- First gear of a servo's reduction, fixed on the motor's shaft.
- Datum: the motor's mounting face.
- Shaft 1.5 across, ending 3.5 above the face. The motor's nose, 7 across, rises to 0.8.
- Drives a brass wheel 5:1: 50 teeth, module 0.3, 20°, shifted inward by 0.35, axis 9.04 away. The wheel lies from 2.2 to 3.2 and can float up by 0.2.
- Stands in a round pocket at least 4.0 across, with a roof 4.0 above the face.
- 5.4 mN m at stall, up to 17,000 rpm, reversing.
- Greased. 50,000 a year.

A 5:1 step onto 50 teeth means 10 teeth, which a standard rack form undercuts. Shifting the profile outward by 0.35 module takes away most of the undercut. It also raises the root circle from 2.25 to 2.46 mm, which leaves 0.49 mm of steel round the bore.

I turn and ream 42CrMo4 bar and hob the teeth. At 30 HRC as sold it is already harder than the brass it drives, so it needs no heat treatment to distort the small bore.

The bore is 1.49 mm, a 0.01 press on the shaft. It has little to hold: 5.4 / 0.75 = 7 N at the shaft's surface.

At 2.2 mm long and flush with the shaft's end, it spans 1.3 to 3.5 mm above the face. That clears the motor's nose and covers the wheel's full face even when it floats up.

The part in CadQuery (millimetres):

```python
"""Motor pinion. Origin: the middle of its lower end, 1.3 above the motor's mounting face."""

from math import acos, cos, pi, radians, sin, tan
import cadquery as cq

MESH_1_MODULE, MESH_1_PINION = 0.3, 10
PRESSURE_ANGLE = 20
BACKLASH = 0.01
SHIFT = 0.35  # outward on the pinions, inward on the wheels
MOTOR_PINION_L, MOTOR_PRESS = 2.2, 0.01
MOTOR_SHAFT = 1.5


def tip_d(module, teeth, shift):
    return module * (teeth + 2 + 2 * shift)


def root_d(module, teeth, shift):
    return module * (teeth - 2.5 + 2 * shift)


def polar(radius, angle):
    return radius * cos(angle), radius * sin(angle)


def half_tooth(module, teeth, shift, radius, backlash=BACKLASH):
    """Half the angle that an involute tooth spans at a radius, in radians."""
    base = module * teeth / 2 * cos(radians(PRESSURE_ANGLE))
    involute = lambda r: tan(acos(min(base / r, 1))) - acos(min(base / r, 1))
    thickness = module * (pi / 2 + 2 * shift * tan(radians(PRESSURE_ANGLE))) - backlash
    return thickness / (module * teeth) + involute(module * teeth / 2) - involute(radius)


def toothed(module, teeth, shift, backlash=BACKLASH):
    """Plan of a spur gear with a tooth on +x."""
    root, tip = root_d(module, teeth, shift) / 2, tip_d(module, teeth, shift) / 2
    start = max(root, module * teeth / 2 * cos(radians(PRESSURE_ANGLE)))
    half = lambda r: half_tooth(module, teeth, shift, r, backlash)
    pitch = 2 * pi / teeth
    flank = (start + tip) / 2
    plan = cq.Workplane("XY").moveTo(*polar(root, -half(root)))
    for middle in (k * pitch for k in range(teeth)):
        if start > root:
            plan = plan.lineTo(*polar(start, middle - half(start)))
        plan = (
            plan.threePointArc(polar(flank, middle - half(flank)), polar(tip, middle - half(tip)))
            .threePointArc(polar(tip, middle), polar(tip, middle + half(tip)))
            .threePointArc(polar(flank, middle + half(flank)), polar(start, middle + half(start)))
        )
        if start > root:
            plan = plan.lineTo(*polar(root, middle + half(root)))
        plan = plan.threePointArc(polar(root, middle + pitch / 2), polar(root, middle + pitch - half(root)))
    return plan.close()


result = (
    toothed(MESH_1_MODULE, MESH_1_PINION, SHIFT)
    .extrude(MOTOR_PINION_L)
    .faces(">Z")
    .workplane(origin=(0, 0, 0))
    .hole(MOTOR_SHAFT - MOTOR_PRESS)
)
```
